- Front or rear wall of a hollow column that holds a cantilever fixture in a welding cell. One part should serve for both walls.
- Datum: middle of the bottom edge, which stands on a foot plate 384 mm wide.
- The cantilever joins the front wall: two upright 8 mm plates with outer faces at ±135 mm, from 698 to 909 mm up, and a 270 mm wide plate on top of them, up to 921 mm.
- Side sheets, 5 mm thick, join the two walls at their edges.
- An emergency stop box, 66 mm wide, sits on a 45° shoulder, its centre 1062 mm up.
- Load: 1960 N m from a tank on the cantilever and up to 2000 N m more from its clamps, bending it downward.
- Indoors, with welding spatter.
- 120 a year.

The cantilever tries to pull the wall out at the top and push it in at the bottom. A flat wall is weak against that in its middle, so I keep the column narrow: 300 mm. Each cantilever side then stands only 16.5 mm from the middle of the column's side sheet, which takes the force in its own plane. The 15 mm left outside each cantilever side is room for the weld.

The plate is S235, 8 mm thick like the cantilever's sides, which suits welding one to the other. It is cut by laser.

It stands 1098 mm high. Both upper corners are cut off at 45° by 72 mm, which gives a slope of 102 mm for the 66 mm stop box. With both corners cut, the plate is symmetrical and fits front or rear, at the left or the right column. It has no holes. The outer edges get a 0.5 mm chamfer, for hands and for the paint.

The part in CadQuery (millimetres):

```python
"""Column plate, drawn lying flat: the origin is the middle of its bottom edge, y runs up the column and z through the thickness."""

import cadquery as cq

EDGE_BREAK = 0.5  # chamfer of the open cut edges of plates and tubes that are too large to be tumbled

BEAM = 100
DECK_T = 12
DECK = BEAM + DECK_T
COLUMN_HALF = 150
COLUMN_TOP = 1225
COLUMN_CORNER = 72
COLUMN_T = 8
COLUMN_FOOT_T = 15
COLUMN_Z = DECK + COLUMN_FOOT_T

high = COLUMN_TOP - COLUMN_Z
half = [(COLUMN_HALF, 0), (COLUMN_HALF, high - COLUMN_CORNER), (COLUMN_HALF - COLUMN_CORNER, high)]

result = (
    cq.Workplane("XY")
    .polyline(half + [(-x, y) for x, y in half[::-1]])
    .close()
    .extrude(COLUMN_T)
    .faces("|Z")
    .edges()
    .chamfer(EDGE_BREAK)
)
```
